This is the middle leg of a three-phase transformer core. It carries the flux of one coil between two yokes: 2.73 V a turn at 60 Hz, at no more than 1.6 T to keep hum down. We make 3,000 units a year with one such leg each.

Datum: the leg's middle, x across, y to the rear, z up.

- **Coil tube:** bore 68 in x and 114 in y. Wedges fill 6 at front and rear, so they bear on the leg at y ±51.
- **Yokes:** window edges at z ±163. Each is stacked 102 deep in packs 3 thick. Every pack has a 90° V notch, 66 wide and 33 deep, whose middle lies 4 to one side of centre, alternating from pack to pack.
- **Clamps:** they squeeze the yokes and the leg's ends at about 0.6 MPa.

The coil round the leg averages up to 190 °C. The finished core is varnished and baked.

The leg needs enough steel for the flux, and joints that the flux can cross easily. It is stacked from grain-oriented sheet 0.3 thick, sheared from strip with the grain along the leg.

- **Section:** 66 x 102 gross, about 64.5 cm² net of steel. The density is 2.73/(4.44 × 60 × 0.00645) = 1.59 T. A leg 60 wide would run at 1.59 × 66/60 = 1.75 T, over the limit. The 66 also leaves 1 on each side in the coil tube.
- **Ends:** cut to a 90° point, 392 from tip to tip. The 45° joints let the flux turn into the yoke while it keeps to the grain of both parts.
- **Packs:** 34 packs of 3. The point lies 4 off the middle and every other pack is turned over, so one sheet shape serves all. Neighbouring joints then lie 8 apart along the yoke, and each pack bridges the joints beside it.
- **Holding:** the clamps and the baked varnish hold the stack, so the leg has no holes.

The part in CadQuery (millimetres):

```python
"""Centre leg. Its points lie off the middle; every other pack is turned over.
Drawn lying down about its middle: y here is up in the core, and z, through the stack, is to the front."""

import cadquery as cq

both = (-1, 1)
leg_w = 66
stack = 102
pack_t = 3
joint_shift = 4
winding_h, margin, yoke_gap = 250, 12, 26
coil_h = winding_h + 2 * margin
window_h = coil_h + 2 * yoke_gap


def core_packet(outline):
    """Packs of sheets, shifted to and fro so that each laps the joints of its neighbours. The outline is a function of the shift."""
    packet = cq.Workplane("XY")
    for k in range(stack // pack_t):
        s = both[k % 2]
        pack = (
            cq.Workplane("XY", origin=(0, 0, k * pack_t - stack / 2))
            .polyline(outline(s * joint_shift))
            .close()
            .extrude(pack_t)
        )
        packet = packet.union(pack)
    return packet


half, end = leg_w / 2, window_h / 2

result = core_packet(lambda shift: [(s * x, s * y) for s in both for x, y in ((half, end + shift), (shift, end + half), (-half, end - shift))])
```
